The doors of a stove cart are shallow steel pans, 400 x 700 mm, of 0.8 mm sheet, and they twist too easily. Each hangs on pivots along one edge. The other edge is held by a 15 N magnet at the top and another at the bottom, 355 mm from the pivots. The pull sits above the middle, so the top lets go first and the bottom magnet twists the door over some 450 mm of height.

Design a stiffener for the inside of the door:
- it lies on a flat strip 85 mm wide between two pressed ribs;
- lips at the top and bottom of the door reach 12 mm inward, their back faces 17.2 mm from the skin's inner face;
- 15 mm behind the lips is free;
- it must not show from the front;
- outdoors; 8,000 a year, two per cart.

Twist is resisted by closed sections, not by thick sheet. A hat section on the skin makes a box about 50 mm wide and 18 mm deep. With 0.5 mm steel its torsion constant is roughly 13,000 mm4, while the door's open pan has about 74. Under the 15 N magnet the corner then lags by less than 1 mm.

The hat is 74 mm wide over its 12 mm brims, so it lies flat between the ribs with 5.5 mm to spare on each side. It is 674 mm long and fits between the door's lips with 1 mm at each end. Tongues on its web run on and lap the lips by 9.5 mm, tying the box to the door's ends.

The brims and tongues are flat laps for spot welds. The piece is galvanised steel DX51D+Z140, cut by laser, folded, welded in and powder coated with the door. Powder does not reach far into the closed box, and bare DC01 would rust there outdoors; the zinc protects the sheet where the powder stops, and it can be spot welded and powder coated too. The door's skin is the fourth wall of the box, so the door's designer is asked for the same galvanised steel, in the door's 0.8 mm.

The model, in CadQuery:

```python
"""Door stiffener. z = 0 is the back face of its web; z runs toward the door's skin, which the brims meet at z = 17.7."""

import cadquery as cq

PANEL_T = 0.8
THIN_T = 0.5  # galvanised DX51D+Z140, as powder does not reach far into the box
BEND_R = 1.5
LIP = 12
DOOR_H = 700
DOOR_T = 18
STIFFENER_W, STIFFENER_BRIM, STIFFENER_H = 50, 12, DOOR_T + THIN_T - PANEL_T

t = THIN_T
outer_r = BEND_R + t
outside = STIFFENER_W / 2
inside = outside - t
brim_end = outside + STIFFENER_BRIM

hat = (
    cq.Workplane("XZ")
    .moveTo(0, 0)
    .lineTo(outside - outer_r, 0)
    .tangentArcPoint((outside, outer_r), relative=False)
    .lineTo(outside, STIFFENER_H - t - BEND_R)
    .tangentArcPoint((outside + BEND_R, STIFFENER_H - t), relative=False)
    .lineTo(brim_end, STIFFENER_H - t)
    .lineTo(brim_end, STIFFENER_H)
    .lineTo(inside + outer_r, STIFFENER_H)
    .tangentArcPoint((inside, STIFFENER_H - outer_r), relative=False)
    .lineTo(inside, t + BEND_R)
    .tangentArcPoint((inside - BEND_R, t), relative=False)
    .lineTo(0, t)
    .mirrorY()
    .extrude((DOOR_H - 2 * LIP - 2) / 2, both=True)
    .edges("|Z")
    .edges(">X or <X")
    .fillet(2)
)

# tongues that lap the door's lips
tongues = (
    cq.Workplane("XY")
    .box(STIFFENER_W - 8, DOOR_H - 5, t, centered=(True, True, False))
    .edges("|Z")
    .fillet(2)
)

result = hat.union(tongues)
```
